Thrust from a 16 mm air piston, 201 N at most, reaches a tool plate through this rod, which also takes end-stop blows of up to 1.2 kN. Its front end stands on the floor of an 8.2 mm recess, 1.5 mm deep, in the plate, where an M5 screw enters it by 10 mm and is tightened to 2.4 N m; the fitter must be able to hold the rod meanwhile, in a 2 mm gap behind the plate. From that floor, a seal's wiping lip begins at 6 mm with the slide retracted, and the piston starts at 66.9 mm. The piston is 14.7 mm long with a 4.05 mm bore, and an M4 nut 3.2 mm high clamps it with 1.5 kN. In between, the rod slides through an 8 mm bronze bush and a nitrile seal, in dusty air. Yearly need: 3,000.

The seal and bush ask for a smooth, rust-free surface, so the rod is 303 stainless, turned and then ground to 7.97 mm. A 20 degree taper at the front leads it through the seal without cutting the lip.

At 66.9 mm it steps down to a 4 mm spigot. The shoulder takes the piston's thrust, and the tip stands 3.7 mm beyond the piston, enough for the nut. The M4 thread is the weakest section: 1,500 N / 8.8 mm² = 171 N/mm², against a yield of about 240.

The front is tapped M5, 11.5 mm deep, so the screw can't bottom. Two flats, 7 mm across, take a thin spanner in the gap behind the plate. They run out round at 4.3 mm, so they never reach the wiping lip at 6 mm.

CAD program (build123d, mm):

```python
"""Piston rod. The tapped end is z = 0; the spigot carries the piston, and its tip is threaded M4 for the nut."""

import math
from build123d import *

LEAD_IN = 0.5
EDGE_BREAK = 0.3
DRILL_POINT = 140  # degrees
M5 = 5
M5_DRILL = 4.2
M4 = 4
THREAD_MOUTH = 5.4  # countersink of every tapped hole
BODY_L = 87.5
CLIP_LAND = 1.5
PLATE_GAP = 2
RECESS_DEPTH = 1.5
END_THREAD, END_DRILL = 11.5, 14  # depths of the thread and of its drilled hole, in the front end
CLIP_T = 1
CAP_FLANGE = 1.2
CAP_END_PLAY = 0.2
REAR_SPIGOT_L = 3.8
CAP_SEAT_DEPTH = CLIP_LAND + CLIP_T + CAP_END_PLAY + CAP_FLANGE
PISTON_RIM, PISTON_GROOVE_W, PISTON_LAND = 1, 2.7, 1
MAGNET_L = 2.5
MAGNET_END_PLAY = 0.2
HUB_H = 1.3
BUMPER_T = 3
HALF_SEAT = MAGNET_L / 2 + MAGNET_END_PLAY / 2  # from the piston's middle to the land
HALF_FACE = HALF_SEAT + PISTON_LAND + PISTON_GROOVE_W + PISTON_RIM
HALF_L = HALF_FACE + HUB_H
ROD_D, ROD_PLAY = 8, 0.03  # ground under size for its bush
ROD_FLATS, ROD_FLATS_L, ROD_FLATS_R = 7, 5, 2  # for a thin spanner; they run out round, short of the wiping lip
ROD_TAPER = 0.8  # 20 degree lead-in for the rod seal
SPIGOT_D = M4
SPIGOT_END = 3.7
ROD_X = -PLATE_GAP - RECESS_DEPTH
REAR_CAP_X = BODY_L - CAP_SEAT_DEPTH - REAR_SPIGOT_L
PISTON_X = REAR_CAP_X - BUMPER_T - HALF_FACE
ROD_SHOULDER = PISTON_X - HALF_L - ROD_X
ROD_L = ROD_SHOULDER + 2 * HALF_L + SPIGOT_END
DOWN = (Align.CENTER, Align.CENTER, Align.MAX)


def point_length(d):
    """Length of a drill's point."""
    return d / 2 / math.tan(math.radians(DRILL_POINT / 2))


def half_section(*corners):
    """Half of a round piece's section, as (diameter, z) corners."""
    with BuildSketch(Plane.XZ) as section:
        Polygon(*[(d / 2, z) for d, z in corners], align=None)
    return section.sketch


def drilled(d, depth):
    """A blind hole that ends in the drill's point, at each current location."""
    Cylinder(d / 2, depth, align=DOWN, mode=Mode.SUBTRACT)
    with Locations((0, 0, -depth)):
        Cone(0, d / 2, point_length(d), align=DOWN, mode=Mode.SUBTRACT)


def countersunk(d, width, angle=45):
    """A lead-in on the mouth of a hole, at this angle to its axis, at each current location."""
    Cone(d / 2, d / 2 + width, width / math.tan(math.radians(angle)), align=DOWN, mode=Mode.SUBTRACT)


def threaded(depth):
    """An M5 thread with its countersink, at each current location."""
    Cylinder(M5 / 2, depth, align=DOWN, mode=Mode.SUBTRACT)
    countersunk(M5, (THREAD_MOUTH - M5) / 2)


def tapped(thread_depth, drill_depth):
    """A blind M5 hole at each current location."""
    drilled(M5_DRILL, drill_depth)
    threaded(thread_depth)


def flats(across, length, radius):
    """Two flats from the end at z = 0, square to y, that run out in a radius."""
    with BuildSketch(Plane.YZ) as cutters, GridLocations(2 * across, 0, 2, 1):
        RectangleRounded(across, 2 * length, radius)
    return cutters.sketch


d = ROD_D - ROD_PLAY
with BuildPart() as rod:
    revolve(half_section(
        (0, 0), (d - 2 * EDGE_BREAK, 0), (d, ROD_TAPER), (d, ROD_SHOULDER), (SPIGOT_D, ROD_SHOULDER),
        (SPIGOT_D, ROD_L - LEAD_IN), (SPIGOT_D - 2 * LEAD_IN, ROD_L), (0, ROD_L)), Axis.Z)
    with Locations(-Plane.XY):
        tapped(END_THREAD, END_DRILL)
    extrude(flats(ROD_FLATS, ROD_FLATS_L, ROD_FLATS_R), amount=ROD_D, both=True, mode=Mode.SUBTRACT)

result = rod.part
```
